On our arm robot an open ring turns round the patient's upper arm, guided by wheels. The two inner wheels run within 5 mm of the skin, and I want them covered. 100 a year.

Datum is the arm's axis and the flat housing face that the wheels stand on. The wheels are 27 mm across, at 72.5 mm radius, 36° to each side of the middle. With their caps they stand 27.1 mm high, and they shift by some tenths when they are preloaded. The ring's inner edge passes at 84.5 mm radius, and a plate on it sweeps 28 mm above the face from 66 mm radius outward. The arm's cuff turns with the plate, and its edge sweeps at the same height inside 60 mm radius. Keep everything within 55 mm radius free for the arm. The face has two M3 threads, 8 deep, at 72 mm radius and 15° to each side. It bears a leaning hand at most.

What is left between arm, ring and sweeping plate is a curved block with two wheel wells, awkward to mill and too few for a mould. It is laser-sintered in PA12, which is also kind to skin.

The block runs from 56.5 to 83 mm radius, 1.5 mm short of the ring, and 51° to each side, so over 4 mm of wall closes each end beyond the wheels. It is 27 mm high: level with the wheels' caps and 1 mm under the plate and the cuff.

The wells are 29 mm across, 1 mm clear of the wheels all round, which covers their adjustment. They break out toward the ring, where the wheels must reach it, and leave 1.5 mm of wall toward the arm. The M3 heads sit deep, on 5 mm of material, so short screws do. The block's four upright corners have a 1.5 mm radius.

CAD program (build123d, mm):

```python
"""Shoulder wheel guard."""

import math
from types import SimpleNamespace as Sizes
from build123d import *

CLEAR = {2: 2.4, 2.5: 2.9, 3: 3.4, 4: 4.5, 5: 5.5, 6: 6.6, 8: 9, 10: 11}
COUNTERBORE = {2: 4.3, 2.5: 5.2, 3: 6.5, 4: 8, 5: 10, 6: 11, 8: 15}
SIDE = Sizes(x=(60, 288), h=94, r=16, nose=60, horn=50, horns=144, wall=8, floor=8, trough=24, step=27, depth=46, cover=7)
BIG_ARC = Sizes(rail=(84, 105), rail_t=8, half=130, mid=92, screw=4, dowels=(-70, 70), module=1, teeth=199, pinion=21, gear_in=85, gear_t=8,
                wheel=27, wheel_w=7, wheel_root=11.5, wheel_at=(36, 15), guard=(51, 72, 15), drop=SIDE.step - SIDE.trough)
SMALL_ARC = Sizes(rail=(57, 71), rail_t=9, half=118, mid=64, screw=3, dowels=(-57, 57), module=0.8, teeth=174, pinion=17, gear_in=60, gear_t=5,
                  wheel=19.6, wheel_w=7.9, wheel_root=7.9, bush=(12, 12), wheel_at=(55, 14), wheel_screw=5, wheel_thread=9.5, wheel_head=(10, 4.5), shoulder=(6, 10), wheel_grip=7.5, guard=(71, 46, 32), drop=0)  # size 1 vee wheels
for arc in (BIG_ARC, SMALL_ARC):
    arc.pinion_x = arc.module * (arc.teeth + arc.pinion) / 2
    arc.wheel_r = (arc.rail[0] - arc.wheel_root - 0.03, arc.rail[1] + arc.wheel_root + 0.03)  # the inner wheels' eccentrics take up this gap, and preload the rail
CARRIER = Sizes(r=(66, 100), t=9, mouth=120, flute=(75, 24, 62), rim_r=88.5, rim=8)  # a rim on its back holds it clear of the inner wheels' caps
UP = (0, 0, 1)
HANGING = (Align.CENTER, Align.CENTER, Align.MAX)
CUT = Mode.SUBTRACT


def polar(r, angle):
    return r * math.cos(math.radians(angle)), r * math.sin(math.radians(angle))


def at_z(spots, z):
    return [(x, y, z) for x, y in spots]


def slab(x0, x1, y0, y1, z0, z1, r=0, mode=Mode.ADD):
    """A block, or a pocket, with round upright corners."""
    with BuildSketch(Plane.XY.offset(z0)) as outline:
        with Locations(((x0 + x1) / 2, (y0 + y1) / 2)):
            RectangleRounded(x1 - x0, y1 - y0, r) if r else Rectangle(x1 - x0, y1 - y0)
    extrude(outline.sketch, z1 - z0, mode=mode)


def bore(spots, out, d, depth, mode=CUT):
    """Holes that begin at the spots, in a face that looks toward out."""
    with Locations(*[Plane(spot, z_dir=out) for spot in spots]):
        Cylinder(d / 2, depth, align=HANGING, mode=mode)


def counterbored(spots, out, d, depth, sunk):
    bore(spots, out, CLEAR[d], depth)
    bore(spots, out, COUNTERBORE[d], sunk)


def wedge(half, mode=Mode.INTERSECT):
    """Keeps what lies within half degrees to each side of the x axis."""
    Polygon((0, 0), *[polar(400, half * k / 3) for k in range(-3, 4)], align=None, mode=mode)


def sector(r0, r1, half, z0, z1, mode=Mode.ADD):
    with BuildSketch(Plane.XY.offset(z0)) as outline:
        Circle(r1)
        Circle(r0, mode=CUT)
        wedge(half)
    extrude(outline.sketch, z1 - z0, mode=mode)


def wheel_places(arc):
    """The two inner wheels, then the two outer ones; y points along the rail, away from its middle."""
    return [Pos(*polar(r, a * angle), -arc.drop) * Rot(0, 0, a * angle + 180 * (a < 0)) for r, angle in zip(arc.wheel_r, arc.wheel_at) for a in (-1, 1)]


def wheel_spots(arc, eccentric=0):
    return [tuple((place * Pos(0, eccentric * (k < 2))).position)[:2] for k, place in enumerate(wheel_places(arc))]


def guard_screws(arc):
    return [polar(arc.guard[1], a * arc.guard[2]) for a in (-1, 1)]


SCALE_HEAD_N = SMALL_ARC.gear_in - 6
arc = BIG_ARC
rim = CARRIER.rim

height = arc.drop + arc.gear_t + arc.rail_t + rim
with BuildPart() as part:
    sector(arc.wheel_r[0] - arc.wheel / 2 - 2.5, arc.rail[0] - 1, arc.guard[0], 0, height)
    fillet(part.edges().filter_by(Axis.Z), 1.5)
    bore(at_z(wheel_spots(arc)[:2], height), UP, arc.wheel + 2, height)
    counterbored(at_z(guard_screws(arc), height), UP, 3, height, height - 5)
    if arc is SMALL_ARC:
        slab(SCALE_HEAD_N - 5, arc.rail[0], -6.5, 6.5, 0, 7, mode=CUT)

result = part.part
```
